Inside a bent steel yoke, a plate must carry the lower bearing housing of a vertical hinge. Take the hinge axis as datum.

The yoke is 160 wide inside. Its back wall is 109 behind the axis, its inside corners have a 10 mm radius, and its cheeks begin 13 behind the axis. The housing, 147 across, lies on the plate's inner face with a pilot for a 90 mm bore. It is held by four M10 screws from outside, on a 122 circle, on the axes. A cap on the outer face is held by four M6 between them. The housing's seat must end up parallel to its partner's in the same yoke, 258 away.

The bearing pushes sideways with up to 8 kN, and its taper then pulls the housing away from the plate with about 3 kN. Two per arm, 300 a year.

Welding pulls a plate like this out of true, and a taper roller bearing will not forgive that. So I make the plate thick enough to cut afterwards: 12 mm S355, laser-cut, welded in, and only then faced and bored together with its partner. The cut is 2 deep and 150 across, just more than the housing, and leaves 10 mm.

Those 10 mm hold the cap's M6 threads, which is why I do not start thinner. The M10 holes are plain, 11 mm, as their screws pass through into the housing.

In front the outline is a 74 mm radius, enough to back the whole housing and keep 13 mm outside the screw centres. Behind, it widens to 160 and fills the yoke to its back wall, so it can be welded on three sides. The rear corners are cut off by 10 to clear the bends. Two 6.6 mm holes near the back hold it in the welding jig and on the mill.

CAD program (FreeCAD, mm):

```python
"""Lower deck, drawn upside down: Z runs down the hinge axis from the plate's inner face as welded, and X points to the yoke's back wall."""

import math
import FreeCAD as App
import Part
from FreeCAD import Vector

ELBOW_AHEAD = 167
CLEAR = {6: 6.6, 8: 9, 10: 11, 12: 13.5, 16: 17.5}
BOX = (200, 100, 6)  # the hollow section that the elbow's yoke is welded to: width, depth, wall
YOKE_WIDTH = 176
YOKE_T = 8
YOKE_BEND = 10
YOKE_BACK = ELBOW_AHEAD - BOX[1] / 2
CHEEK_TIP = 13
DECK_R, DECK_T, DECK_BORE = 74, 12, 90
DECK_FACE, DECK_RECESS = 150, 2  # the bearing seats' faces, cut parallel and to their spacing after welding
DECK_TOOLING = [(88, -56), (88, 56)]  # M6 screws hold the decks in the welding jig and on the mill
JOINT_CIRCLE = 122  # four M10 on the axes, four M6 between them
UP = Vector(0, 0, 1)


def polar(radius, angle):
    return radius * math.cos(math.radians(angle)), radius * math.sin(math.radians(angle))


def circle_of(diameter, count, start=0):
    return [polar(diameter / 2, start + 360 * k / count) for k in range(count)]


def at_height(spots, z):
    return [(x, y, z) for x, y in spots]


SEAT_BOLTS = circle_of(JOINT_CIRCLE, 4)  # the first, at the rear, has a nut
TIE_SCREWS = circle_of(JOINT_CIRCLE, 4, 45)


def drill(shape, places, way, d, depth):
    """Holes from each place along way."""
    return shape.cut([Part.makeCylinder(d / 2, depth, Vector(*p), way) for p in places])


YOKE_INSIDE, YOKE_FLOOR = YOKE_WIDTH / 2 - YOKE_T, YOKE_BACK - YOKE_T

outline = Part.makePolygon([
    Vector(CHEEK_TIP, -YOKE_INSIDE, 0),
    Vector(YOKE_FLOOR - YOKE_BEND, -YOKE_INSIDE, 0),
    Vector(YOKE_FLOOR, -YOKE_INSIDE + YOKE_BEND, 0),
    Vector(YOKE_FLOOR, YOKE_INSIDE - YOKE_BEND, 0),
    Vector(YOKE_FLOOR - YOKE_BEND, YOKE_INSIDE, 0),
    Vector(CHEEK_TIP, YOKE_INSIDE, 0),
    Vector(CHEEK_TIP, -YOKE_INSIDE, 0),
])
plate = Part.Face(outline).extrude(UP * DECK_T)
plate = plate.fuse(Part.makeCylinder(DECK_R, DECK_T)).removeSplitter()
plate = drill(plate, [(0, 0, 0)], UP, DECK_BORE, DECK_T)
plate = drill(plate, [(0, 0, 0)], UP, DECK_FACE, DECK_RECESS)
plate = drill(plate, at_height(DECK_TOOLING, 0), UP, CLEAR[6], DECK_T)
plate = drill(plate, at_height(SEAT_BOLTS, 0), UP, CLEAR[10], DECK_T)
plate = drill(plate, at_height(TIE_SCREWS, 0), UP, 6, DECK_T)

result = plate.removeSplitter()
Part.show(result)
```
